A reacher's jaw is shut by a cord, and this lever pulls the cord when two fingers squeeze.

- It turns on a fixed bush, 4 mm in diameter and 9.6 mm long, between the walls of a channel that is open downward. Datum: the bush's axis.
- The channel's floor lies 8.8 mm above the axis and its open edges 4 mm below.
- The 1.8 mm cord leads forward over a 6 mm roller, 54 mm ahead and 2.5 mm up. The lever must draw in 20.6 mm of cord within 40°. At rest the taut cord pulls it forward, and it needs a stop there.
- The hand grip is behind the lever. Fingers pull back about 30 mm below the axis, normally with 45 N and at worst with 100 N.
- The tool also hangs from this lever on a 25 mm tube.
- Damp rooms; 50,000 a year.

Drawing in 20.6 mm of cord within 40° sets the arm: with the eye 37 mm from the pivot, 38° is enough. The arm lies forward inside the channel, and its top rests on the channel's floor as the stop.

It is one PP moulding. A plain thick lever would sink, so the web is 4.4 mm thick and flanges 9 mm wide stiffen the arm. One flange runs on round the throat into the finger blade, where the pull bends the lever most. I estimate about 22 MPa there at 100 N, against a yield of about 33; this needs a test.

The blade widens to 14 mm for the fingers. The hub is 9.4 mm wide and leaves 0.1 mm a side in the channel.

Below the blade the lever curves forward into a crook. About 30 mm stays open between its end and the channel, so a 25 mm tube passes. A slide grooves the crook's back to keep its wall even.

The model, in FreeCAD:

```python
"""Trigger."""

import FreeCAD as App
import Part
from FreeCAD import Vector
from math import cos, radians, sin, tan

DRAFT, FIT_DRAFT, EDGE_R = 1, 0.6, 0.6
EJECTOR_D, EJECTOR_DEPTH = 4, 0.15
CORE_ANGLE, CORE_HALF, CORE_REACH = 38, 1.5, 160  # a slide hollows the crook
CHANNEL_W, CHANNEL_WALL = 12, 1.2
INSIDE = CHANNEL_W / 2 - CHANNEL_WALL
TRIGGER_PIVOT = (50, 10)
PIVOT_BORE, HUB_D, HUB_HALF = 4.15, 8.2, 4.7
TRIGGER = [(-6.5, 7.5, 5), (-6.2, -8, 40), (-3, -35.5, 43), (18, -51, 10), (41.5, -43.5, 6), (46.3, -37.8, 2.3), (42.6, -34.6, 2.3),
           (37.5, -40, 7), (17, -45.5, 10), (3, -22, 32), (11.3, -2, 7.5)]
ARM_L, ARM_END, ARM_R, EYE_D = 37, 3.5, 3, 2.5  # the arm lies in the channel
FLANGES = [(5.5, -12), (9.7, -0.5), (31, -1.6)], [(-2, 5.7), (10, 6.4), (31, 7)]  # stiffen the arm; the first runs round the throat into the blade
FLANGE_R, FLANGE_T, FLANGE_HALF = 9, 2.8, 4.5
TRIGGER_HALF, BLADE_HALF, CROOK_HALF = 2.2, 7, 5
FLARE_ANGLE, FLARE_FROM, FLARE_TO, FLARE_R = -75, 18, 33, 30  # the web widens into the crook
CROOK_FLOOR = [(3.5, -23, 0), (16, -48.3, 12), (47, -40, 0)]  # of the groove in the crook's back
BLADE_ROOT = (8.2, -6.2), (1.7, -22), (14.5, -44.3), (6.6, -24)  # crescents: top, back, bottom, front
BLADE_RIM = (4.9, -11.5), (1.9, -22), (10, -40), (4.4, -24)
TRIGGER_EJECTORS = (-1, -7.5, TRIGGER_HALF), (20, -46.8, CROOK_HALF)

ORIGIN, X, Z = Vector(0, 0, 0), Vector(1, 0, 0), Vector(0, 0, 1)


def polar(length, angle):
    return Vector(length * cos(radians(angle)), length * sin(radians(angle)), 0)


def path(corners, inset=0):
    """The edges of an open line through corners (x, y, radius), moved to its left by inset."""
    edges = []
    for i, (x, y, r) in enumerate(corners):
        corner = Vector(x, y, 0)
        back = (Vector(*corners[i - 1][:2], 0) - corner).normalize()
        ahead = (Vector(*corners[(i + 1) % len(corners)][:2], 0) - corner).normalize()
        half = back.getAngle(ahead) / 2
        inward = (back + ahead).normalize()
        shift = inset if ahead.cross(back).z > 0 else -inset
        corner = corner + inward * (shift / sin(half))
        if r:
            r -= shift
        start = corner + back * (r / tan(half))
        if i:
            edges.append(Part.LineSegment(last, start).toShape())
        last = start
        if r:
            middle = corner + inward * (r / sin(half) - r)
            last = corner + ahead * (r / tan(half))
            edges.append(Part.Arc(start, middle, last).toShape())
    return edges


def outline(corners, inset=0):
    """A closed wire through corners (x, y, radius)."""
    edges = path(corners, inset)
    first, last = edges[0], edges[-1]
    closing = Part.LineSegment(last.valueAt(last.LastParameter), first.valueAt(first.FirstParameter))
    return Part.Wire(edges + [closing.toShape()])


def both_ways(wire, reach):
    """A prism that extends by the vector reach to either side of the wire."""
    return Part.Face(wire).extrude(reach * 2).translated(reach * -1)


def drafted(base, top, height):
    return Part.makeLoft([base, top.translated(Z * height)], True, True)


def cored(d, depth):
    """A moulded hole, d at the parting plane and wider toward both faces."""
    pin = Part.makeCone(d / 2, d / 2 + depth * tan(radians(FIT_DRAFT)), depth)
    return pin.fuse(pin.mirror(ORIGIN, Z))


def groove(floor):
    """A drafted groove about z = 0, open down and to the left, where its slide leaves."""
    mouth = [Vector(x, y, 0) - polar(CORE_REACH, CORE_ANGLE + lean) for (x, y, r), lean in ((floor[-1], DRAFT), (floor[0], -DRAFT))]
    widest = CORE_HALF + CORE_REACH * tan(radians(DRAFT))
    top = max(y for x, y, r in floor) + CORE_HALF
    section = Part.makePolygon([
        Vector(0, top, -CORE_HALF),
        Vector(0, top, CORE_HALF),
        Vector(0, top - CORE_REACH, widest),
        Vector(0, top - CORE_REACH, -widest),
        Vector(0, top, -CORE_HALF),
    ])
    plan = outline(floor + [(p.x, p.y, 0) for p in mouth])
    return both_ways(plan, Z * (2 * widest)).common(both_ways(section, X * (2 * CORE_REACH)))


floor, tip = TRIGGER_PIVOT[1] - CHANNEL_WALL, ARM_L + ARM_END
arm = [(tip, -ARM_END, ARM_R), (tip, floor, ARM_R), (tip - 3 * ARM_R, floor, 0)]  # its top rests on the channel floor
height = CROOK_HALF + EDGE_R
trigger = drafted(outline(TRIGGER + arm), outline(TRIGGER + arm, height * tan(radians(DRAFT))), height)

flare = both_ways(
    outline([(-tip, TRIGGER_HALF, 0), (FLARE_FROM, TRIGGER_HALF, FLARE_R), (FLARE_TO, CROOK_HALF, FLARE_R), (2 * tip, CROOK_HALF, 0),
             (2 * tip, BLADE_HALF, 0), (-tip, BLADE_HALF, 0)]),
    Z * (2 * tip),
)
flare.rotate(ORIGIN, X, 90)
flare.rotate(ORIGIN, Z, FLARE_ANGLE)
trigger = trigger.cut(flare)

# Round the rim of the side, not the edges within it
side = [edge for face in trigger.Faces if face.BoundBox.ZMin > TRIGGER_HALF / 2 for edge in face.Edges]
rim = [edge for edge in side if sum(edge.isSame(other) for other in side) == 1]
trigger = trigger.makeFillet(EDGE_R, rim)

for spot in TRIGGER_EJECTORS:
    trigger = trigger.cut(Part.makeCylinder(EJECTOR_D / 2, EJECTOR_DEPTH, Vector(*spot) - Z * EJECTOR_DEPTH))

# Finger blade
crescents = []
for z, corners in ((TRIGGER_HALF / 2, BLADE_ROOT), (BLADE_HALF, BLADE_RIM)):
    top, back, bottom, front = [Vector(x, y, z) for x, y in corners]
    crescents.append(Part.Wire([Part.Arc(top, back, bottom).toShape(), Part.Arc(bottom, front, top).toShape()]))
trigger = trigger.fuse(Part.makeLoft(crescents, True))

# Hub and flanges
trigger = trigger.fuse(Part.makeCone(HUB_D / 2, HUB_D / 2 - HUB_HALF * tan(radians(DRAFT)), HUB_HALF))
for start, bend, end in FLANGES:
    spine = Part.Wire(path([(*start, 0), (*bend, FLANGE_R), (*end, 0)]))
    base = spine.makeOffset2D(FLANGE_T / 2).Wires[0]
    top = spine.makeOffset2D(FLANGE_T / 2 - FLANGE_HALF * tan(radians(DRAFT))).Wires[0]
    trigger = trigger.fuse(drafted(base, top, FLANGE_HALF))

trigger = trigger.removeSplitter()
trigger = trigger.fuse(trigger.mirror(ORIGIN, Z))
trigger = trigger.cut(groove(CROOK_FLOOR))
trigger = trigger.cut(cored(PIVOT_BORE, INSIDE))
trigger = trigger.cut(Part.makeCylinder(EYE_D / 2, 2 * BLADE_HALF, Vector(ARM_L, 0, -BLADE_HALF)))

result = trigger.removeSplitter()
Part.show(result)
```
